Water and oil mist must not get under the cast pedestal that carries a servo motor's power connector on the flat top of its frame, to IP67. From the connector's axis, with Y towards the rear, the pedestal's foot is 49.5 mm wide and runs from Y −41 to 21.5 with 2.5 mm corners, and the wall round its hollow front is about 3 mm thick. The frame ends at Y 15; the foot's last 6.5 mm stand over the rear bracket, whose cast top begins level with the frame and falls 0.19 mm by the foot's edge. A metal land, 32 wide from Y −16 to 10.5 with 8 mm corners, holds the foot 1.2 mm off the frame and contains the screws and the cable opening; the land's front is open 15 mm wide, where an earth lug with a 9 mm washer lies on the frame at Y −10 and reaches forward to Y −20. The yearly need is 10,000.

Because the land fixes the gap over the frame at 1.2 mm, the sheet thickness alone sets the squeeze there. Nitrile 1.5 mm thick is pressed by a fifth, and it stands up to oil. Over the bracket the squeeze fades to 0.11 mm, or 8%, and water can creep along the joint under the rubber. At the rear the seal is therefore the 4.1 mm strip on the frame, from the opening's edge at Y 10.9 to the joint at Y 15. The shape is flat, so a steel-rule die cuts it in one stroke.

The outline follows the foot with 0.5 mm to spare all round, so the thin front wall always lands on rubber even if the gasket is laid slightly off. The opening clears the land by 0.4 mm, so no rubber gets between the two metal faces. Screws and cable pass inside the land, and the gasket needs no holes for them. A slot 10 mm wide, from Y −26 to −5, joins the opening and leaves room for the earth lug, its washer and its lead. In front of the slot 15.5 mm of rubber remain.

The model, in FreeCAD:

```python
"""Pedestal gasket."""

import math

import FreeCAD as App
import Part
from FreeCAD import Vector

GASKET_T = 1.5
GASKET_LIP = 0.5
PEDESTAL_H = 23.5
PEDESTAL_R = 2.5
PEDESTAL_ROWS = [(0, 49.5, -41, 21.5), (11.5, 48.5, -40.3, 21.1), (PEDESTAL_H, 41.4, -20.7, 20.7)]  # height, width, front, back
LAND_W, LAND_FROM, LAND_TO, LAND_R, LAND_PLAY = 32, -16, 10.5, 8, 0.4  # the bare land seats on the bare frame: it earths the pedestal and sets the gasket's squeeze
EARTH_SPOT = (0, -10)
EARTH_W = 10
EARTH_L = 21


def rounded_rectangle(width, front, back, radius, z=0):
    x = width / 2
    k = radius * (1 - math.sqrt(0.5))
    a = Vector(-x + radius, front, z)
    b = Vector(x - radius, front, z)
    c = Vector(x, front + radius, z)
    d = Vector(x, back - radius, z)
    e = Vector(x - radius, back, z)
    f = Vector(-x + radius, back, z)
    g = Vector(-x, back - radius, z)
    h = Vector(-x, front + radius, z)
    edges = [
        Part.LineSegment(a, b).toShape(),
        Part.Arc(b, Vector(x - k, front + k, z), c).toShape(),
        Part.LineSegment(c, d).toShape(),
        Part.Arc(d, Vector(x - k, back - k, z), e).toShape(),
        Part.LineSegment(e, f).toShape(),
        Part.Arc(f, Vector(-x + k, back - k, z), g).toShape(),
        Part.LineSegment(g, h).toShape(),
        Part.Arc(h, Vector(-x + k, front + k, z), a).toShape(),
    ]
    return Part.Face(Part.Wire(edges))


def pedestal_row(height, width, front, back, grow=0):
    return rounded_rectangle(width + 2 * grow, front - grow, back + grow, max(PEDESTAL_R + grow, 1.5), height)


def land_outline(grow=0):
    return rounded_rectangle(LAND_W + 2 * grow, LAND_FROM - grow, LAND_TO + grow, LAND_R + grow)


def earth_slot():
    x, y = EARTH_SPOT
    r = EARTH_W / 2
    top = y + r
    bottom = top - EARTH_L
    a = Vector(x - r, bottom + r, 0)
    b = Vector(x + r, bottom + r, 0)
    c = Vector(x + r, top - r, 0)
    d = Vector(x - r, top - r, 0)
    edges = [
        Part.Arc(a, Vector(x, bottom, 0), b).toShape(),
        Part.LineSegment(b, c).toShape(),
        Part.Arc(c, Vector(x, top, 0), d).toShape(),
        Part.LineSegment(d, a).toShape(),
    ]
    return Part.Face(Part.Wire(edges))


up = Vector(0, 0, GASKET_T)
gasket = pedestal_row(*PEDESTAL_ROWS[0], GASKET_LIP).extrude(up)
gasket = gasket.cut(land_outline(LAND_PLAY).extrude(up))
gasket = gasket.cut(earth_slot().extrude(up))

result = gasket.removeSplitter()
Part.show(result)
```
